This part houses the electronics of a hand-worn haptic device, under its thumb base. Axes: x across, y back from the outer face of the 0.9 front cover, so that the case's open mouth is at y 0.9, z = 0 at the base; mm.
- Cell 19.6 x 36 x 5.2, centred at z -3.8, with 1.4 of foam behind.
- Controller 18.8 x 38.6 x 0.8, underside z -10.2, centre x -1.55, front y 1.1, with a 6.4 x 2.2 slot at y 28.7. Parts below it reach z -19.7 as far as y 21.8, -19.3 as far as y 25.4, then only -13.5. Service pins at y 2.4 reach z -21.2.
- The base's dovetail groove (neck 3.6, floor 5.8, depth 2) starts near (-8, 3) and runs back, turned 11° toward +x. 2.2 screws enter its rear face at (-8.2, 16.8, 5.3) and (-2.6, 15.7, 5.6).
- A front cover has two side catches, 4 wide, at z -3.8.
- Three 1.5 wire pairs enter at -x, z -11.7, -16.7, -18.2, under a screwed clamp.
- Loads: 20 N at the rear; 35 N from a USB plug.
- 20 yearly.

Everything slides in from the front, so the case is one open box. I sinter it in PA12 with the mouth up, and the loose powder is emptied out there. Walls are 0.9 mm. It is 21 mm deep in front and thins to 15.6 at the rear, where the lower boards have ended.

The controller runs in grooves with 0.2 mm of play above and below. A 12 mm tongue drops its barb into the board's slot and takes the pull of the USB plug. Ribs leave a 20.2 mm bay for the cell, and the front ones carry outside recesses for the cover's catches, where a fingernail can reach them.

A dovetail holds the front to the base, and a 2 mm ear with two screws holds the middle and keeps the dovetail from sliding out. The wire pairs lie flat in 1 mm deep grooves of a comb beside the mouth, so the clamp takes the pull before the plugs do.

The part in CadQuery (millimetres):

```python
"""Case."""

import cadquery as cq

EDGE = 0.3
BOARD_T = 0.8
PAIR_D = 1.5
SIDE_PLAY = 0.2
SOCKET_PILOT = 1.35
BASE_W = 15
SCREWS = [(10.8, -10.2), (15.2, -6.6)]
SCREW_CLEAR = 2.7
EAR_T = 2
EAR_R = 2.6
KEY_W = 3
KEY_H = 1.8
KEY_LAP = 1.2
KEY_AT = -8.5
KEY_FROM = -5.5
CASE_AT, CASE_TILT, CASE_YAW = (23, -7.4, -7.9), 36, 11
CASE_W, CASE_L, CASE_STEP_X, CASE_STEP_Z, WALL = 24.6, 41, 9.1, -7.6, 0.9
CASE_DEEP, CASE_KNEE, CASE_DEEP_REAR, CASE_BEVEL, CASE_BEVEL_REAR = 21, 23.5, 15.6, 1.4, 3
COVER_T = 0.9
PIN_BAY = 3.6
CATCH_L = 10
CATCH_W = 4
CATCH_T = 0.9
CATCH_NOSE = 1.6
CATCH_PLAY = 0.1
CATCH_Z = -3.8
LATCH_L, LATCH_W, LATCH_T, LATCH_BARB, LATCH_NOSE = 12, 8, 1.1, (5, 0.7), 1.6
RAIL_LAP, RAIL_PLAY, RAIL_FROM = 0.8, 0.2, 8
BATTERY_BAY = 20.2
BAY_RIBS = (14, 8)
COMB_Z, COMB_Y, COMB_T, COMB_WALL, COMB_ROOT, COMB_GROOVE = (-11.7, -16.7, -18.2), -4, 3.6, 0.9, 7, 1
CLAMP_T = 1.4
CLAMP_GAP = 0.55
CLAMP_SCREW = (1.7, 6)
CLAMP_SCREW_Z = -14.2
COMB_X, COMB_FACE = -CASE_W / 2 - SIDE_PLAY - COMB_T / 2, COMB_Y + CLAMP_GAP / 2 - COMB_GROOVE
COMB_LOW, COMB_HIGH = COMB_Z[-1] - PAIR_D / 2 - SIDE_PLAY - COMB_WALL, COMB_Z[0] + PAIR_D / 2 + SIDE_PLAY + COMB_WALL
COMB_BANDS = [(low - PAIR_D / 2, high + PAIR_D / 2) for low, high in ((COMB_Z[0], COMB_Z[0]), (COMB_Z[2], COMB_Z[1]))]
STACK_X = -1.55
STACK_GAP = 4.2
RADIO_GAP = 1.6
CONTROLLER_Z = -10.2
DRIVER_Z = CONTROLLER_Z - STACK_GAP - BOARD_T
RADIO_Z = DRIVER_Z - RADIO_GAP - BOARD_T
CONTROLLER_BOARD = (18.8, 38.6)
SEAT = cq.Location(CASE_AT, (0, 1, 0), -CASE_TILT)
CASE_ON_BASE = SEAT * cq.Location((0, 0, 0), (0, 0, 1), CASE_YAW)


def across(x):
    return cq.Workplane("YZ", origin=(x, 0, 0))


def brick(x0, x1, y0, y1, z0, z1):
    return cq.Workplane().box(x1 - x0, y1 - y0, z1 - z0, centered=False).translate((x0, y0, z0))


def key_section(y):
    """The dovetail between case and base, at the base's y."""
    neck, half = KEY_W / 2, KEY_W / 2 + KEY_LAP
    side = [(neck, -WALL / 2), (neck, 0), (half, half - neck), (half, KEY_H)]
    return (
        cq.Workplane("XZ", origin=(KEY_AT, y - CASE_AT[1], 0))
        .polyline(side + [(-x, z) for x, z in reversed(side)])
        .close()
    )


def case_section(y, inset=0):
    """The case's outline at y; it thins from its knee toward the rear."""
    part = max(y - CASE_KNEE, 0) / (CASE_L - CASE_KNEE)
    deep = CASE_DEEP + (CASE_DEEP_REAR - CASE_DEEP) * part - inset
    bevel = CASE_BEVEL + (CASE_BEVEL_REAR - CASE_BEVEL) * part - 0.6 * inset
    half, step, ledge = CASE_W / 2 - inset, CASE_STEP_X - inset, CASE_STEP_Z + inset
    points = [(half, -inset), (-half, -inset), (-half, bevel - deep), (bevel - half, -deep), (step - bevel, -deep),
              (step, bevel - deep), (step, ledge), (half, ledge)]
    return cq.Wire.makePolygon([cq.Vector(x, y, z) for x, z in points], close=True)


left, right, rear, on_case = WALL - CASE_W / 2, CASE_STEP_X - WALL, CASE_L - WALL, CASE_ON_BASE.inverse
lap, top = CONTROLLER_BOARD[0] / 2 - RAIL_LAP, CONTROLLER_Z + BOARD_T

outside = cq.Solid.makeLoft([case_section(y) for y in (COVER_T, CASE_KNEE, CASE_L)], True)
inside = cq.Solid.makeLoft([case_section(y, WALL) for y in (0, CASE_KNEE, rear)], True)
case = cq.Workplane(obj=outside).faces(">Y").edges().chamfer(0.5).cut(cq.Workplane(obj=inside))
case = case.cut(brick(left + 0.6, CASE_W, 0, PIN_BAY, -CASE_DEEP - 1, RADIO_Z - 0.3))

# the battery's ledge and the controller's grooves
case = case.union(brick(left, -right, PIN_BAY, rear, CASE_STEP_Z, CASE_STEP_Z + WALL))
for x0, x1 in ((left, STACK_X - lap), (STACK_X + lap, right)):
    for z in (CONTROLLER_Z - RAIL_PLAY - WALL, top + RAIL_PLAY):
        case = case.union(brick(x0, x1, RAIL_FROM, rear, z, z + WALL))

# a latch drops into the controller and holds it when the USB plug is pulled; with the cell out, a blade lifts it
nose, under = rear - LATCH_L, top + RAIL_PLAY
case = case.union(
    across(STACK_X)
    .polyline([(nose, under + 0.3), (nose + 0.3, under), (rear, under), (rear, under + LATCH_T), (nose, under + LATCH_T)])
    .close()
    .extrude(LATCH_W / 2, both=True)
)
case = case.union(
    across(STACK_X)
    .polyline([(nose + 0.3, under), (nose + LATCH_NOSE - 0.3, top - LATCH_BARB[1]),
               (nose + LATCH_NOSE, top - LATCH_BARB[1]), (nose + LATCH_NOSE, under)])
    .close()
    .extrude(LATCH_BARB[0] / 2, both=True)
)

# Ribs centre the cell. The cover's catches lie outside the front ones, in recesses, and are lifted by a fingernail
wall, bay, floor = CASE_W / 2 - WALL, BATTERY_BAY / 2, CASE_W / 2 - CATCH_T - CATCH_PLAY
barb, half = COVER_T + CATCH_L - CATCH_NOSE - CATCH_PLAY, CATCH_W / 2 + SIDE_PLAY
for points in (
    [(wall, COVER_T), (wall, BAY_RIBS[0]), (bay, BAY_RIBS[0]), (bay, COVER_T + 1), (bay + EDGE, COVER_T)],
    [(wall, rear), (bay, rear), (bay, rear - BAY_RIBS[1] + 3), (wall, rear - BAY_RIBS[1])],
):
    rib = (
        cq.Workplane("XY", origin=(0, 0, CASE_STEP_Z + WALL))
        .polyline(points)
        .close()
        .extrude(-CASE_STEP_Z - 2 * WALL)
    )
    case = case.union(rib).union(rib.mirror("YZ"))
recess = (
    cq.Workplane("XY", origin=(0, 0, CATCH_Z))
    .polyline([(CASE_W / 2, COVER_T), (CASE_W / 2, BAY_RIBS[0] - 1), (floor, BAY_RIBS[0] - 1), (floor, barb + CATCH_NOSE + EDGE),
               (bay, barb + CATCH_NOSE + EDGE), (bay, barb), (floor, barb), (floor, COVER_T)])
    .close()
    .extrude(half, both=True)
)
case = case.cut(recess).cut(recess.mirror("YZ"))

# the comb for the three motor pairs; it stands clear of the cover
out, inner = COMB_X - COMB_T / 2, COMB_X + COMB_T / 2
case = case.union(
    cq.Workplane("XY", origin=(0, 0, COMB_LOW))
    .polyline([(out, COMB_FACE), (inner, COMB_FACE), (inner, COVER_T), (-CASE_W / 2, COVER_T), (-CASE_W / 2, COMB_ROOT), (out, 0)])
    .close()
    .extrude(COMB_HIGH - COMB_LOW)
)
for low, high in COMB_BANDS:
    case = case.cut(brick(out, inner, COMB_FACE, COMB_FACE + COMB_GROOVE, low - SIDE_PLAY, high + SIDE_PLAY))
case = case.cut(
    cq.Workplane("XZ", origin=(COMB_X, COMB_FACE, CLAMP_SCREW_Z))
    .circle(SOCKET_PILOT / 2)
    .extrude(CLAMP_T - CLAMP_SCREW[1] - 0.6)
)

# key and ear on the base
key = key_section(KEY_FROM).extrude(KEY_FROM - (BASE_W + EAR_T) / 2)
case = case.union(cq.Workplane(obj=key.val().moved(on_case * SEAT)))

feet = [(SEAT * cq.Location((x, 0, -WALL / 2))).toTuple()[0] for x in (-CASE_W / 2 - 1.4, -3)]
base_side = cq.Workplane("XZ", origin=(0, BASE_W / 2, 0))
ear = (
    base_side
    .polyline([(feet[0][0], feet[0][2]), (feet[1][0], feet[1][2]), (SCREWS[1][0] + 1.5, SCREWS[1][1] + 2), (SCREWS[1][0] - 1.6, SCREWS[1][1] + 2),
               (SCREWS[0][0] - 1.6, SCREWS[0][1] + 2), (SCREWS[0][0] - 2.5, SCREWS[0][1] - 0.6)])
    .close()
    .extrude(-EAR_T)
)
ear = ear.union(base_side.pushPoints(SCREWS).circle(EAR_R).extrude(-EAR_T))
ear = ear.cut(base_side.pushPoints(SCREWS).circle(SCREW_CLEAR / 2).extrude(-EAR_T))
case = case.union(cq.Workplane(obj=ear.val().moved(on_case)))

result = case
```
